A small lever turns inside a U-shaped bracket on a guitar case's latch, and this part is its axle. The bracket's cheeks are 1.2 mm thick and 22 mm across their outsides, the lever's cheeks are also 1.2 mm thick and lie directly inside them, and all four have 3.2 mm holes in line. The lever pulls sideways on the axle with up to 300 N, should stay at whatever angle the user leaves it, and carries a wire loop that swings past, so nothing may stand more than 4 mm beyond either cheek; 60,000 a year, used outdoors.

A 3 mm pin is ample. Each end carries 150 N, which is 150 / 7.07 = 21 MPa in shear. The lever's and bracket's cheeks are only 1.2 mm apart between centres, so bending adds 150 x 1.2 / 2.65 = 68 MPa.

I cold-head it from soft C10C steel, because the second end has to be peened after fitting, and nickel-plate it against rain. The made head is 5.1 mm across and 1.2 mm high. The peened one is 4.5 mm across and 0.75 mm high. Both cover the 3.2 mm holes and stay well within the 4 mm allowed.

The grip is 22 mm, the bracket's full width. Peening draws the bracket's cheeks onto the lever, and that friction holds the lever where it is left, with no spring or washer.

CAD program (OpenSCAD, mm):

```openscad
// Latch pin.

$fn = 96;

PIN_D = 3;
BRACKET_W = 22;
HEAD_D = 1.7;
HEAD_H = 0.4;
PEEN_D = 1.5;
PEEN_H = 0.25;

// Headed at one end; the other is peened after fitting.
module make_pin(d, grip) {
    head_r = HEAD_D * d / 2;
    peen_r = PEEN_D * d / 2;
    top = HEAD_H * d;
    bottom = -grip - PEEN_H * d;
    c = 0.1 * d;

    rotate_extrude()
        polygon([
            [0, bottom],
            [peen_r - c, bottom],
            [peen_r, bottom + c],
            [peen_r, -grip],
            [d / 2, -grip],
            [d / 2, 0],
            [head_r, 0],
            [head_r, top - c],
            [head_r - c, top],
            [0, top]
        ]);
}

make_pin(PIN_D, BRACKET_W);
```
